A crosswise plate joins a belt conveyor's two side members to its two legs. Each machine has two conveyors with two plates each, so 240 are needed a year. Datum: the conveyor's centre line for x, the plate's middle for y, in mm.

- Above: side members 30 wide, centred on x ±217, on spacers. M5 screws come up from below at y ±17.
- Below: legs at x −157 and 100, y 0, each held by an M8 screw from above.
- On one conveyor each leg also has a 12 mm thick flange, held by two M5 screws from below, at (+21, +21) and (−21, −21) from the leg. The same plate must serve both conveyors.
- Load: 100 N down at each side member.

The legs are off centre, so the right-hand side member overhangs its leg by 117 mm. That gives 100 N × 117 mm = 11.7 N m at the 9 mm leg hole. A bar 60 × 10 mm has 51 mm of width left there, a section modulus of 850 mm³, and so a stress of 14 MPa. 6061-T6 carries that many times over.

The 10 mm is useful for the threads: the flange screws go straight into the plate, so no nuts are needed on top.

The plate is flat bar, sawn to 464 mm to end flush with the side members, then drilled and tapped. The M5 flange threads are in every plate and stay empty on the conveyor without flanges. One part number for 240 pieces is worth four idle threads.

The model, in CadQuery:

```python
"""Leg plate."""

import cadquery as cq

PROFILE = 30
SIDE_X = 217
OUTER = SIDE_X + PROFILE / 2
LEG_X = (-157, 100)
LEG_PLATE = (60, 10)
LEG_NUTS = 17
FLANGE_HOLES = 21

result = (
    cq.Workplane("XY")
    .box(2 * OUTER, *LEG_PLATE, centered=(True, True, False))
    .faces(">Z")
    .workplane(origin=(0, 0, 0))
    .tag("top")
    .rarray(2 * SIDE_X, 2 * LEG_NUTS, 2, 2)
    .hole(5.5)
    .workplaneFromTagged("top")
    .pushPoints([(x, 0) for x in LEG_X])
    .hole(9)
    .workplaneFromTagged("top")
    .pushPoints([(x + s * FLANGE_HOLES, s * FLANGE_HOLES) for x in LEG_X for s in (-1, 1)])
    .hole(5)
)
```
